The left shin of a small walking robot links the knee's fork to the ankle's servo. All heights are below the knee axis.

The fork's underside is at 45.2 mm, 54.5 mm wide and 50 mm front to back. Its four M3 screws, 17.5 mm to each side and 20 mm to front and back, reach 5.3 mm down. A hollow in it, 2.9 mm deep, is 20.4 mm wide at its front and rear ends, which lie 23.6 mm from the middle.

The ankle axis is at 138 mm. Its servo, 24.7 x 45.2 x 35 mm, stands tail up, axis 10.1 mm from the lower end, output face 17.2 mm inboard. On the axis behind it is a post with a collar 8.07 mm across and 2.8 mm long. Four 2 mm screws go into the servo's back, 10.2 mm to front and rear of the axis and 8.3 and 32.7 mm above it; its plug goes in there too, 15.5 mm above the axis. The ankle's fork, 45.5 mm wide inside, sweeps 30 mm round that axis.

Two flat leads, 1.5 mm thick, run down the back. Each joint stalls at 2.7 N m. Make 50 a year.

Between a bolted face above and a servo below, a thin box is the lightest stiff link. This one is 45 x 50 mm outside with 1.6 mm walls, and runs into a narrower holder, 37.8 x 30.7 mm, that fits inside the ankle's fork.

At stall, 2.7 N m over screws 40 mm apart is 68 N a pair, or 34 N each. Four 10 mm corner blocks hold heat-set M3 inserts for them. Two tongues, 20 mm wide and 1.6 mm high, enter the ends of the fork's hollow and locate the joint.

I print it in ABS on its outer side, so that the layers run along the shin and ring the servo's pocket. Sides and back have windows, crossed by 4 mm bars that keep the box from racking. The holder's outer wall is 2.8 mm, as long as the post's collar, with a reamed seat. The leads are tied to a bar left standing in the back wall.

CAD program (CadQuery, mm):

```python
"""Left shin."""

import math
import cadquery as cq

SHIN_L = 138
FIT = 0.2
LEAD_IN = 0.5
M2 = (2.4, 4.5)
INSERT_M3 = (3, 4, 5.7)
INSERT_ROOM = 2  # holes go this much deeper than their inserts
WALL, SKIN, SHELL = 2.4, 1.6, 1.2  # walls that seat something; plain walls; the thin ones round the hollow under the servo
BRACE, BRACE_R = 4, 1.5  # the crossed bars in a link's windows, and the corners between them
KEY_H = 1.6
ZIP_W, ZIP_T, ZIP_ROOM = 2.5, 1, 5.4  # cable tie 2.5 x 100, and the room for its head
ZIP_BAR, ZIP_OFF, ZIP_EAR = (2.4, 4.6), 2.8, 1.2  # the bar that it is drawn round, its distance from a wall, the ears that keep it on
LEAD_D = 1.5  # a bus lead is flat: three cores of 22 AWG
BEND = 3.5
SERVO_L = 45.2
SERVO_W = 24.7
SERVO_H = 35
SERVO_NOSE = 10.1
SERVO_TAIL = SERVO_L - SERVO_NOSE
SERVO_MID = SERVO_L / 2 - SERVO_NOSE
CASE_FACE = 17.2
CASE_BACK = CASE_FACE - SERVO_H
CASE_SCREWS = [(y, z) for z in (8.3, 32.7) for y in (-10.2, 10.2)]  # in the servo's back
CASE_GRIP = 1.4
SOCKET_Z = 15.5
SOCKET_DEPTH = 11
PLUG_L = 8
SLOT_W, SLOT_Z, GROOVE_W = 22.4, (11.5, 27.5), 7  # a finger's way to the plug through the holder, and the lead's way out
PLUG_TOP = CASE_BACK + SOCKET_DEPTH - PLUG_L
LANE_X = PLUG_TOP - BEND * LEAD_D  # the leads lie in the holders' slots
IDLER_SEAT = 8
IDLER_CHAMFER = 0.3
HOLDER_W = 30.7
HOLDER_BACK = -20.6
HOLDER_NOSE = 22.5
HOLDER_WALL = 2.8
FORK_REACH = 45.2
FORK_DEPTH = 50  # front to back
FORK_RIM = 4
VENT = (26, 34)  # width and length of the window that cools the servo
THIGH_W = 45
LEG_LANE = -13
SHIN_TIE = -74
SHIN_WINDOWS = [((-20, 20), (-87, -55)), ((-6, 18), (-90, -56))]
SHIN_END = 97.6
SHIN_SCREWS = [(x, y) for x in (-17.5, 17.5) for y in (-20, 20)]
SHIN_BOSS = 10
SHIN_TONGUE = 20


def span(size, centre=0):
    return centre - size / 2, centre + size / 2


def block(xs, ys, zs):
    """A cuboid between two values on each axis."""
    size = [abs(b - a) for a, b in (xs, ys, zs)]
    return cq.Workplane(origin=(min(xs), min(ys), min(zs))).box(*size, centered=False)


def braced_window(plane, area, depth):
    """A window with two crossed bars, from a plane along its normal."""
    (left, right), (low, high) = area
    width, height = right - left, high - low
    middle = plane.center((left + right) / 2, (low + high) / 2)
    window = middle.rect(width, height).extrude(depth)
    for way in (-1, 1):
        angle = way * math.degrees(math.atan2(height, width))
        window = window.cut(middle.transformed(rotate=(0, 0, angle)).rect(width + height, BRACE).extrude(depth))
    return window.edges(cq.selectors.ParallelDirSelector(plane.plane.zDir)).fillet(BRACE_R)


def servo_room():
    """The servo's pocket, with a lead-in at its mouth."""
    width, length = SERVO_W + 2 * FIT, SERVO_L + 2 * FIT
    room = block((CASE_BACK, CASE_FACE), span(width), span(length, SERVO_MID))
    mouth = (
        cq.Workplane("YZ", origin=(CASE_FACE - LEAD_IN, 0, SERVO_MID))
        .rect(width, length)
        .workplane(offset=LEAD_IN)
        .rect(width + 2 * LEAD_IN, length + 2 * LEAD_IN)
        .loft()
    )
    return room, mouth


ZIP_X = (LEAD_D / 2, LEAD_D / 2 + ZIP_BAR[0])


def case_screw_holes(holder):
    """Clearance holes from the heads' seats onward, and counterbores back from them."""
    seats = cq.Workplane("YZ", origin=(CASE_BACK - CASE_GRIP, 0, 0))
    holder = holder.cut(seats.pushPoints(CASE_SCREWS).circle(M2[0] / 2).extrude(CASE_GRIP))
    return holder.cut(seats.pushPoints(CASE_SCREWS).circle(M2[1] / 2).extrude(-HOLDER_WALL))


def lead_exit(holder):
    """A groove takes the lead from the plug's slot to a tab on the holder's wall at +Y."""
    bar_x = (LANE_X + ZIP_X[0], LANE_X + ZIP_X[1])
    wall = HOLDER_W / 2
    tie_y = wall + ZIP_OFF
    return (
        holder.cut(block((HOLDER_BACK, bar_x[0]), (0, wall), span(GROOVE_W, SOCKET_Z)))
        # The bar stands out of a wall, with ears at its end.
        .union(block(bar_x, (wall - SKIN, tie_y + ZIP_W), span(ZIP_BAR[1], SOCKET_Z)))
        .union(block(bar_x, (tie_y + ZIP_W, tie_y + ZIP_W + ZIP_EAR), span(ZIP_BAR[1] + 2 * ZIP_T, SOCKET_Z)))
    )


def idler_seat(holder):
    seat = cq.Workplane("YZ", origin=(CASE_BACK, 0, 0)).circle(IDLER_SEAT / 2).extrude(-HOLDER_WALL)
    lead_in = cq.Solid.makeCone(
        IDLER_SEAT / 2 + IDLER_CHAMFER,
        IDLER_SEAT / 2,
        IDLER_CHAMFER,
        pnt=cq.Vector(CASE_BACK, 0, 0),
        dir=cq.Vector(-1, 0, 0),
    )
    return holder.cut(seat).cut(cq.Workplane(obj=lead_in))


def link_holder(top):
    """The holder of the ankle servo, from its nose up to the link above; its lead leaves at the back, beside a braced vent."""
    holder = block((HOLDER_BACK, CASE_FACE), span(HOLDER_W), (-HOLDER_NOSE, top))
    for room in servo_room():
        holder = holder.cut(room)
    holder = case_screw_holes(holder)
    holder = idler_seat(holder)
    holder = holder.cut(block((HOLDER_BACK, CASE_BACK), span(SLOT_W), SLOT_Z))
    holder = lead_exit(holder)
    holder = holder.cut(
        block(
            (HOLDER_BACK + SHELL, CASE_FACE),
            span(HOLDER_W - 2 * SHELL),
            (SHELL - HOLDER_NOSE, -SERVO_NOSE - FIT - SKIN),
        )
    )
    # Thins the holder's wall at -Y from inside, between two lands for the servo.
    holder = holder.cut(block((CASE_BACK + FORK_RIM, CASE_FACE), (SKIN - HOLDER_W / 2, 0), span(VENT[1], SERVO_MID)))
    vent = braced_window(
        cq.Workplane("XZ", origin=(0, HOLDER_W / 2, 0)),
        (span(VENT[0]), span(VENT[1], SERVO_MID)),
        HOLDER_WALL + FIT,
    )
    return holder.cut(vent)


def tube(depth, zs, areas):
    """A leg's box, open at the top, with braced windows in its sides and back."""
    return (
        block(span(THIGH_W), span(depth), zs)
        .cut(block(span(THIGH_W - 2 * SKIN), span(depth - 2 * SKIN), (zs[0] + WALL, zs[1])))
        .cut(braced_window(cq.Workplane("YZ", origin=(-THIGH_W / 2, 0, 0)), areas[0], THIGH_W))
        .cut(braced_window(cq.Workplane("XZ", origin=(0, depth / 2, 0)), areas[1], SKIN))
    )


def zip_eye(shin):
    """The bar lies in the link's back between two slots, with room behind it for the tie's head."""
    y = FORK_DEPTH / 2 + LEAD_D / 2
    slots = block(
        span(ZIP_BAR[1] + 2 * (ZIP_T + 1), LEG_LANE),
        (y - ZIP_X[1], y + ZIP_X[0] + ZIP_T),
        span(ZIP_W + 1, SHIN_TIE),
    )
    bar = block(span(ZIP_BAR[1], LEG_LANE), (y - ZIP_X[1], y - ZIP_X[0]), span(ZIP_ROOM, SHIN_TIE))
    return shin.cut(slots).union(bar)


def make_right_shin():
    """Origin on the knee axis."""
    shin = tube(FORK_DEPTH, (-SHIN_END, -FORK_REACH), SHIN_WINDOWS)
    for x, y in SHIN_SCREWS:
        shin = shin.union(block(span(SHIN_BOSS, x), span(SHIN_BOSS, y), (-FORK_REACH - SHIN_BOSS, -FORK_REACH)))
    for way in (-1, 1):  # two tongues locate the fork
        shin = shin.union(
            block(
                span(SHIN_TONGUE),
                (way * (FORK_DEPTH / 2 - SKIN), way * (FORK_DEPTH / 2 - 2 * SKIN)),
                span(2 * KEY_H, -FORK_REACH),
            )
        )
    shin = shin.faces(">Z").edges().chamfer(LEAD_IN)
    shin = shin.cut(
        cq.Workplane(origin=(0, 0, -FORK_REACH))
        .pushPoints(SHIN_SCREWS)
        .circle(INSERT_M3[1] / 2)
        .extrude(-(INSERT_M3[2] + INSERT_ROOM))
    )
    shin = shin.union(link_holder(SHIN_L - SHIN_END).translate((0, 0, -SHIN_L)))
    # the box's floor is open above the holder
    shin = shin.cut(
        block(
            (CASE_BACK, CASE_FACE - SKIN),
            span(SERVO_W + 2 * FIT),
            (SERVO_TAIL + FIT + SKIN - SHIN_L, WALL - SHIN_END),
        )
    )
    return zip_eye(shin)


piece = make_right_shin()

result = piece.mirror("YZ")
```
